A gripper head hangs on this part, which slides 10 mm up through a fixed sleeve, must not turn, and carries the air. Take as datum the face that bears on a stop collar of 4.1 mm bore. Below it an O-ring seals on a 4 mm diameter between 3.8 and 5.2 mm, and a plug with an M4 thread runs from 7 to 13.5 mm. Above it, with the slide out, the sleeve has a hexagonal bore, 5.1 mm across flats, from 10 to 15 mm, and a 6.5 mm round bore from 15.5 to 27.5 mm. Stock M5 fittings with a 5 mm shank screw in at the top, on a washer level with the sleeve's end. Screwing on the plug pulls the part with about 500 N, and the worst load is 2 N sideways, 42 mm below the datum. The firm needs 3,000 a year.

Two guides of different shape settle the form: a hexagon 5 mm across flats against turning, and a 6.4 mm round end, because an M5 port doesn't fit inside that hexagon. The round end is wider than the hexagon's corners, so the blank is round brass bar, turned and drilled from both ends, with the flats milled and the piece nickel plated.

The round end is 11.5 mm long. After 10 mm of travel 1.5 mm of it, chamfer included, is still in the sleeve.

The air bore is 2.5 mm down to 24 mm from the top, then 1.8 mm. At 2.5 mm the root of the M4 thread would have only 0.3 mm of wall; at 1.8 mm it has 0.67 mm. The side load bends the first engaged thread with 2 x 35 = 70 N mm, on a section modulus of 2.7 mm³: 26 MPa. Tightening adds 500 / 5.2 = 96 MPa, which brass bar still carries.

The part in FreeCAD (millimetres):

```python
"""Stem. Origin in the shoulder that bears on the stop collar."""

import math
import FreeCAD as App
import Part
from FreeCAD import Vector

SEAT_DEPTH = 0.5
STEM_AF = 5
STEM_END = 11.5  # the round end holds the port, and stays in the sleeve over the whole stroke
STEM_BORE = 2.5
STEM_BORE_DEPTH = 24
FOOT_BORE = 1.8
FOOT_THREAD = 4
FOOT_LENGTH = 13
PORT_THREAD, PORT_PITCH = 5, 0.8  # M5 to ISO 261, for stock barbs, elbows, tees and push-in fittings
PORT_THREAD_DEPTH = 6
PORT_DRILL_DEPTH = 8.5
COLLAR_HEIGHT = 3
SLEEVE_LENGTH = 15
SLEEVE_GAP = 15  # from the plug's top face to the underside of the sleeve's flange, with the slide out
GUIDE_PLAY = 0.1
GUIDE_BORE = 6.5  # guides the stem's round end
DEBURR = 0.1
LEAD_IN = 0.3
THREAD_CHAMFER = 0.5
DRILL_POINT = 118
COUNTERSINK = 90
STEM_END_D = GUIDE_BORE - GUIDE_PLAY
SPRING_FITTED = SLEEVE_GAP + SEAT_DEPTH
STEM_LENGTH = SPRING_FITTED - COLLAR_HEIGHT + SLEEVE_LENGTH
STEM_HEX_LENGTH = STEM_LENGTH - STEM_END


def drill_point(d):
    return d / 2 / math.tan(math.radians(DRILL_POINT / 2))


def drilled_hole(d, depth):
    """A blind hole from z = 0 down, which ends in the drill's point."""
    point = drill_point(d)
    hole = Part.makeCylinder(d / 2, depth, Vector(0, 0, -depth))
    return hole.fuse(Part.makeCone(0, d / 2, point, Vector(0, 0, -depth - point)))


def edges_at(shape, z):
    """The edges centred at height z."""
    return [e for e in shape.Edges if abs(e.CenterOfMass.z - z) < 1e-4]


port_hole, air_way = drilled_hole(PORT_THREAD - PORT_PITCH, PORT_DRILL_DEPTH), drilled_hole(STEM_BORE, STEM_BORE_DEPTH)

round_end = Part.makeCylinder(STEM_END_D / 2, STEM_END, Vector(0, 0, STEM_HEX_LENGTH))
round_end = round_end.makeChamfer(DEBURR, edges_at(round_end, STEM_LENGTH))
round_end = round_end.makeChamfer(LEAD_IN, edges_at(round_end, STEM_HEX_LENGTH))

corner_radius = STEM_AF / 2 / math.cos(math.radians(30))
corners = [
    Vector(corner_radius * math.cos(math.radians(60 * i)), corner_radius * math.sin(math.radians(60 * i)), 0)
    for i in range(6)
]
hexagon = Part.Face(Part.makePolygon(corners + corners[:1])).extrude(Vector(0, 0, STEM_HEX_LENGTH))

foot = Part.makeCylinder(FOOT_THREAD / 2, FOOT_LENGTH, Vector(0, 0, -FOOT_LENGTH))
foot = foot.makeChamfer(THREAD_CHAMFER, edges_at(foot, -FOOT_LENGTH))

stem = round_end.fuse(hexagon).fuse(foot).removeSplitter()

top = Vector(0, 0, STEM_LENGTH)
sink_radius = PORT_THREAD / 2 + DEBURR
sink_depth = sink_radius / math.tan(math.radians(COUNTERSINK / 2))
stem = stem.cut(port_hole.translated(top))
stem = stem.cut(air_way.translated(top))
stem = stem.cut(Part.makeCylinder(PORT_THREAD / 2, PORT_THREAD_DEPTH, Vector(0, 0, STEM_LENGTH - PORT_THREAD_DEPTH)))
stem = stem.cut(Part.makeCone(0, sink_radius, sink_depth, Vector(0, 0, STEM_LENGTH - sink_depth)))
stem = stem.cut(Part.makeCylinder(FOOT_BORE / 2, FOOT_LENGTH + STEM_LENGTH, Vector(0, 0, -FOOT_LENGTH)))

result = stem.removeSplitter()
Part.show(result)
```
